- Output shaft of a small direct-drive motor. One drive pans a drone's camera ball, and another tilts the camera.
- Datum: the face that carries the driven plate, z = 0, with the motor on the plus side.
- Driven plate: 2.5 mm thick, with a 13.2 mm centre hole and four M2 screws on a 20 mm circle.
- Bearings: two of 15 × 21 × 4, at z = 4 to 8 and 19 to 23. The rotor, 15.04 bore, fills the space between them.
- Housing: starts at z = 3, with an opening of 19.6 mm.
- Ring magnet: 12 outside, 8 inside, 3 thick. It turns with the shaft under a sensor board at z = 27.
- Finished leads with plugs up to 6.6 mm across pass through the middle.
- Worst load, as the parachute opens: 76 N sideways, 60 mm below the datum.
- 200 a year.

Leads have to pass through the axis, so the shaft is a tube. A 10 mm bore lets a 6.6 mm plug through and leaves a 2.5 mm wall under the 15 mm bearings. At the lower bearing 76 N × 66 mm gives 5 N m, or about 19 MPa, so 6061-T6 is ample. I turn it from bar.

The parts stack on one diameter. A 16.6 mm shoulder stops the first bearing at z = 4. The rotor spaces the second one, and a snap ring in a groove at z = 23 closes the stack. The journal is 0.03 mm under size for retaining compound.

At the output end a 26 mm flange, 2.5 mm thick, has four M2 threads, and a 13 mm spigot centres the driven plate. The flange stays 0.5 mm clear of the housing. At the far end a pocket 2.5 mm deep takes the magnet, whose top then runs 1 mm below the board.

CAD program (build123d, mm):

```python
"""Drive shaft."""

from build123d import *

CUT = Mode.SUBTRACT
BEARING = (15, 21, 4)
SHAFT_END = 25.5
FLANGE_SCREW_R = 10
RING_GROOVE = (7.2, 23, 23.8)
JOURNAL_R = BEARING[0] / 2 - 0.015
SHAFT_OUT = [(6.2, -1.5), (6.5, -1.2), (6.5, 0), (13, 0), (13, 2.5), (8.3, 2.5), (8.3, 4), (JOURNAL_R, 4), (JOURNAL_R, 25.2), (JOURNAL_R - 0.3, SHAFT_END)]
SHAFT_IN = [(5, -1.5), (5, 23), (6.03, 23), (6.03, SHAFT_END)]


def boss(d, z0, z1, places=((0, 0, 0),), mode=Mode.ADD):
    """A cylinder along Z of each place."""
    with Locations(*places), Locations((0, 0, (z0 + z1) / 2)):
        Cylinder(d / 2, abs(z1 - z0), mode=mode)


def bore(d, z0, z1, places=((0, 0, 0),)):
    boss(d, z0, z1, places, CUT)


def turned(outside, inside=()):
    with BuildSketch(Plane.XZ) as half:
        Polygon(*outside, *inside[::-1], align=None)
    revolve(half.sketch, Axis.Z)


def ring_of(radius, count, start=0):
    return [Rot(0, 0, start + 360 * k / count) * Pos(radius, 0, 0) for k in range(count)]


FLANGE_HOLES = ring_of(FLANGE_SCREW_R, 4, 45)

radius, z0, z1 = RING_GROOVE
with BuildPart() as shaft:
    turned([*SHAFT_OUT[:-2], (JOURNAL_R, z0), (radius, z0), (radius, z1), (JOURNAL_R, z1), *SHAFT_OUT[-2:]], SHAFT_IN)
    bore(2, 0, SHAFT_OUT[4][1], FLANGE_HOLES)  # M2

result = shaft.part
```
